A 760 kg truck is lifted by two M16 eye bolts, one in each rear corner of its body, so each takes 3.7 kN in a straight pull. This part closes such a corner at the top and holds the eye bolt; left and right together make 80 a year. The datum is the upright edge where the mast rail's outer face meets the cross wall. The side wall's inner face lies 129 mm outboard, and its rear return 91.6 mm toward the forks, with the corner between them cut off at 35° to the side wall, from 30 mm toward the forks on. The bends are rounded, inside to 67 mm at the side wall and 12 mm at the return. The eye stands 36.5 mm toward the forks and 80 mm outboard. Two M5 x 10 button-head screws go in from above, 25 mm outboard, one 12.5 and one 84.5 mm toward the forks. A cable duct, 22 mm wide and 14 mm deep, comes down the rail from 22.5 to 44.5 mm toward the forks, and its cables must pass.

The plate fills the corner and is welded to rail and cross wall, so the lifting force goes straight into both. It is laser-cut from 15.88 mm S355, which gives the M16 eye bolt almost a full diameter of thread in the plate itself.

Even if the cross wall alone held it, 3.7 kN × 36.5 mm on an edge 129 mm long gives only 25 MPa, so the thread sets the thickness, not bending.

A notch 18 mm wide and 12 mm deep at the rail's edge matches the inside of the duct. Two M5 threads lie either side of it. All holes go right through, so the plate turned over serves the opposite corner; there the notch may stay unused.

CAD program (FreeCAD, mm):

```python
"""Top cap. Origin in its middle plane, so that it serves on both sides.

x points toward the forks and -y outboard; the datum edge lies at x = -184.5, y = -258.
"""

import FreeCAD as App
import Part
from FreeCAD import Vector
from math import atan2, cos, pi, radians, sin, tan

SKIN = 1.9
WALL = 7.94
HEAVY = 15.88
WELD_GAP = 0.2
BODY_HALF = 395
REAR_X, CORNER_X, CORNER_ANGLE, CORNER_R, REAR_R = -85, -152, 35, 75, 20
SEAM_X = -597  # the side wall runs on to here, past the cross wall
EYE_X, EYE_Y = -148, 338
CAP_SCREW_X, CAP_SCREW_Y = (-172, -100), 283
RAIL_W = 103
RAIL_X = -133
RAIL_HALF = 258
RAIL_FACE = RAIL_X - RAIL_W / 2
DUCT_X = -162
DUCT_W = 22
DUCT_H = 14


def slope(angle):
    return tan(radians(angle))


def beside(path, by):
    """The parallel of an open outline, to its left."""
    heads = [atan2(b[1] - a[1], b[0] - a[0]) for a, b in zip(path, path[1:])]
    out = []
    for (x, y, *r), before, after in zip(path, heads[:1] + heads, heads + heads[-1:]):
        turn = (after - before + pi) % (2 * pi) - pi
        way, reach = before + turn / 2, by / cos(turn / 2)
        out.append((x - reach * sin(way), y + reach * cos(way), *(v - by * (1 if turn > 0 else -1) for v in r)))
    return out


def block(x, y, z, r=0):
    """A box between pairs of limits, with its upright edges rounded."""
    box = Part.makeBox(x[1] - x[0], y[1] - y[0], z[1] - z[0], Vector(x[0], y[0], z[0]))
    if r:
        box = box.makeFillet(r, [e for e in box.Edges if e.BoundBox.ZLength > 1])
    return box


def holes(seats, d, depth):
    return [Part.makeCylinder(d / 2, depth, seat, Vector(0, 0, -1)) for seat in seats]


def span(size, centre=0):
    return centre - size / 2, centre + size / 2


WALL_LINE = [(REAR_X, -RAIL_HALF), (REAR_X, -BODY_HALF + (REAR_X - CORNER_X) * slope(CORNER_ANGLE), REAR_R), (CORNER_X, -BODY_HALF, CORNER_R), (SEAM_X - 20, -BODY_HALF)]

rim = beside(WALL_LINE, -WALL - WELD_GAP)
corners = [*rim[:-1], (RAIL_FACE, rim[-1][1]), (RAIL_FACE, -RAIL_HALF)]
points = [Vector(c[0], c[1], -HEAVY / 2) for c in corners]
cap = Part.Face(Part.makePolygon(points + points[:1])).extrude(Vector(0, 0, HEAVY))

# round the two upright edges of the outboard corner
for x, y, r in rim[1:3]:
    cap = cap.makeFillet(r, [e for e in cap.Edges if abs(e.CenterOfMass.x - x) < 0.01 and abs(e.CenterOfMass.y - y) < 0.01])

cuts = [block((DUCT_X + SKIN, DUCT_X + DUCT_W - SKIN), span(2 * (DUCT_H - SKIN), -RAIL_HALF), span(HEAVY), 4)]
cuts += holes([Vector(EYE_X, -EYE_Y, HEAVY / 2)], 16, HEAVY)
cuts += holes([Vector(x, -CAP_SCREW_Y, HEAVY / 2) for x in CAP_SCREW_X], 5, HEAVY)

result = cap.cut(cuts)
Part.show(result)
```
